On a car that lifts steel coils, oil for lowering reaches the rod side of the cylinder through an elbow block on its barrel, and this part links that block to a straight 12L cutting-ring union. Measured from the floor of the block's socket, which is 12.2 mm in diameter and 10 deep, the frame's side plates end at 185 mm; the union must start at least 20 beyond them so that spanners can swing, and its own socket is 22 deep. The socket's axis runs parallel to the barrel, 100 from its centre, the barrel being 150 across; the oil comes at up to 100 bar and 15 l/min, the place is a pit with scale and dripping oil, and 12 are needed a year.

The block and the union lie on one line, so a straight length of hydraulic tube joins them and only has to be sawn. S235 welds well into the block and is soft enough for the cutting ring to bite.

- **Length:** 185 to the side plates' edge, 20 for the spanners and 22 inside the union make 227. I cut it to 230, which puts the union 23 beyond the plates.
- **Diameter:** 12 outside suits the 12L union and leaves 0.1 all round in the socket.
- **Wall:** 1.5 leaves a bore of 9. At 15 l/min the oil runs at 250,000/63.6 = 3.9 m/s. At 100 bar the wall carries 10 × 9/(2 × 1.5) = 30 MPa.

The pipe stands 100 − 75 − 6 = 19 clear of the barrel. It is painted after welding, except at the free end, where the cutting ring needs bare steel.

The part in build123d (millimetres):

```python
"""Riser pipe."""

from build123d import *

PIPE_D = 12
PIPE_WALL = 1.5
RISER_L = 230


def section(*corners):
    """Half section of a turned piece, from corners (diameter, z) or (diameter, z, radius)."""
    with BuildSketch(Plane.XZ) as half:
        Polygon(*[(d / 2, z) for d, z, *_ in corners], align=None)
        for d, z, radius in [corner for corner in corners if len(corner) == 3]:
            fillet(half.vertices().sort_by_distance((d / 2, z, 0))[0], radius)
    return half.sketch


def band(bore, outside, z, width):
    """Half section of a plain ring or groove."""
    return section((bore, z), (outside, z), (outside, z + width), (bore, z + width))


with BuildPart() as pipe:
    revolve(band(PIPE_D - 2 * PIPE_WALL, PIPE_D, 0, RISER_L), Axis.Z)

result = pipe.part
```
